- Keeps splash water and dust (IP54) out of a robot joint, between a cast housing and its plastic cap.
- Both rims are cut by a plane sloped 8° to the joint's cross-section. Seen along the joint axis, the housing's rim runs from radius 42 to 45 mm, the cap's from 43 to 45 mm.
- Three feet of the cap pass inside the gasket and reach out to a radius of 41.7 to 41.8 mm there.
- With the cap screwed down, the rims stand 1.2 mm apart.
- No screws cross the joint face.
- The cap comes off for service, and the gasket should go back on.
- 2,400 a year.

A flat ring is enough, because both rims lie in one plane. That plane is sloped, so the ring is slightly oval: its half axes are 45.4 and 45 mm outside, 42.2 and 41.8 mm inside. A round ring would fall short of the edge along the slope.

Silicone sheet of 1.5 mm is squeezed to 1.2 mm, a fifth of its thickness. That takes up small errors of a moulded rim, and silicone recovers well when the cap is opened. The ring is 3.2 mm wide, so it covers the cap's whole 2 mm rim. Its inner edge lies close round the cap's three feet, which centre it during fitting without glue.

A steel-rule die cuts it from sheet in one stroke, with no mould to buy.

CAD program (CadQuery, mm):

```python
"""Large gasket."""

import math
import cadquery as cq

WALL = 3
GASKET_T = 1.5

d = 90
slope = 8
room_r = d / 2 - WALL


def gasket_axes(d, room_r, slope):
    """Half axes of the ring, outside and inside; its inner edge stands 0.2 into the housing's bore."""
    return [(r / math.cos(math.radians(slope)), r) for r in (d / 2, room_r - 0.2)]


outside, inside = gasket_axes(d, room_r, slope)
result = (
    cq.Workplane("XY")
    .ellipse(*outside)
    .ellipse(*inside)
    .extrude(GASKET_T)
)
```
